Fixed in rotation to a handle shaft by its 9.9 mm square, this disc takes a spring-loaded cam along but lets it run ahead once the spring takes over. Seen from the front at OFF, with the shaft's axis as datum and angles counterclockwise from the right, the cam's 8 mm catch pin stands at 17 mm radius and 300°, and relative to the cam the disc must be able to turn 28° clockwise or 17° counterclockwise before touching it; a fixed 8 mm post 20 mm above the axis must limit the disc to 90° clockwise from OFF, and a 4 mm spring pin is to be held at 22.5 mm and 230°. There is 6.5 mm of depth, another pin of the cam leaves a radius of 24.5 mm on the catch pin's side, a hand's 32 N m means 1,880 N at the catch pin or 1,600 N at the post, and 20,000 are needed a year.

Each task becomes an opening in one flat disc. An arc slot 8.2 mm wide, with its end centres 45° apart, gives the catch pin its play of 28° and 17°. A notch in the rim, with flanks 4.1 mm off the centre lines, meets the post at both ends of the quarter turn. Its floor, at 15.7 mm radius, passes 0.3 mm inside the post.

The disc has a radius of 24 mm, 0.5 mm inside the cam's other pin, which leaves a 2.9 mm rim outside the slot. Between slot and square there is at least 5.9 mm. An ear carries the spring pin's hole, as that lies too near the rim. At 6 mm thick the disc fits the depth with 0.5 mm to spare.

Slot, notch, square and pin hole all run straight through, so the disc can be pressed from powder in one level and needs no broaching or milling. It is hardened after sintering, because pin and post strike the same places at every operation.

CAD program (OpenSCAD, mm):

```openscad
// Driver. Sits on the shaft's square. Its slot lets the cam run ahead of the hand, its notch limits the quarter turn.

$fn = 192;

PLAY = 0.2;
DRIVE_ANGLE = 300;
// degrees that the driver's slot runs on past the catch pin at OFF, counterclockwise and clockwise
CLOSING_PLAY = 28;
OPENING_PLAY = 17;
SQUARE = 9.9;
CATCH_R = 17;
DRIVER_R = 24;
DRIVER_T = 6;
STOP_R = 20;
CATCH_PIN_D = 8;
POST_D = 8;
RETURN_ANGLE = 230;
RETURN_PIN_D = 4;
EAR_D = 9.5;
DRIVER_EAR_R = 22.5;

function polar(r, angle) = [r * cos(angle), r * sin(angle)];

DRIVER_EAR = polar(DRIVER_EAR_R, RETURN_ANGLE);

// Rounds the inner corners, then the outer ones.
module rounded(r) {
    offset(r = r) offset(delta = -r)
        offset(r = -r) offset(delta = r)
            children();
}

module arc_slot(r, start, sweep, width) {
    steps = ceil(sweep / 2);
    angles = [for (i = [0 : steps]) start + sweep * i / steps];
    polygon(concat(
        [for (a = angles) polar(r + width / 2, a)],
        [for (i = [steps : -1 : 0]) polar(r - width / 2, angles[i])]
    ));
    for (a = [start, start + sweep])
        rotate(a) translate([r, 0]) circle(d = width);
}

post = (POST_D + PLAY) / 2;

module outline() {
    difference() {
        circle(DRIVER_R);
        translate([-2 * DRIVER_R, -post])
            square(2 * DRIVER_R + post);
    }
    circle(STOP_R - post - PLAY);
    translate(DRIVER_EAR) circle(d = EAR_D);
}

module driver() {
    linear_extrude(DRIVER_T)
        difference() {
            rounded(1.5) outline();
            arc_slot(CATCH_R, DRIVE_ANGLE - OPENING_PLAY, OPENING_PLAY + CLOSING_PLAY, CATCH_PIN_D + PLAY);
            offset(r = PLAY) square(SQUARE + 0.1 - 2 * PLAY, center = true);
            translate(DRIVER_EAR) circle(d = RETURN_PIN_D);
        }
}

driver();
```
